The electronics bay of a spray drone is rinsed with a hose every day, and something must seal the joint under its lid. The bay's upright rim is only 2 mm wide; its centreline is a rectangle of 212.5 x 149.5 mm. A lip on the lid, 2.3 mm wide at its end, comes down along the same line and stops 2.7 mm above the rim. Both are plastic mouldings and may miss each other sideways by a millimetre or more. The lid is held at five points only, so it can't press hard. The seal must stay in place when the lid comes off. 2,000 are needed a year.

With few screws and a flexible lid, the seal has to be very soft, so I choose closed-cell foam. It is 4 mm thick, and the 2.7 mm gap squeezes it by about a third.

The strip is 6 mm wide. Centred on the rim, it reaches nearly 2 mm past the lip on each side, so the lip still lands on foam when the two mouldings miss each other. But the foam is squeezed only where lip and rim overlap: over 2 mm when they line up, 1.15 mm at a miss of 1 mm, and nowhere from 2.15 mm on. A wider strip can't mend that. As drawn, the joint is good for a miss of about 1 mm; for up to 2 mm the lip's end must be 4 mm wide instead of 2.3 mm, which keeps 1 mm of overlap. Settle this before the lid's mould is made.

It is a closed frame, 218.5 x 155.5 mm outside, with corner radii of 3 mm outside and 1 mm inside. Cut in one piece, it has no joint that could leak. The shape is flat and constant in thickness, so a strip die cuts it from sheet. Adhesive tape keeps it on the rim.

The model, in CadQuery:

```python
"""Bay gasket."""

import cadquery as cq

CROSS_WALL = 268
BAY_HALF = 108
BAY_START = 115
GASKET_T = 4
GASKET_W = 6

AVIONICS_BAY = (2 * BAY_HALF, CROSS_WALL - BAY_START)
SEAL_LINE = tuple(size - 2 * 1.75 for size in AVIONICS_BAY)
BAY_CENTRE = (0, (BAY_START + CROSS_WALL) / 2, 0)


def rim(by, radius):
    """A rounded block whose sides lie outside the seal line by the given distance."""
    width, length = (size + 2 * by for size in SEAL_LINE)
    return (
        cq.Workplane("XY", origin=BAY_CENTRE)
        .rect(width, length)
        .extrude(GASKET_T)
        .edges("|Z")
        .fillet(radius)
    )


gasket = rim(GASKET_W / 2, 3).cut(rim(-GASKET_W / 2, 1))

result = gasket
```
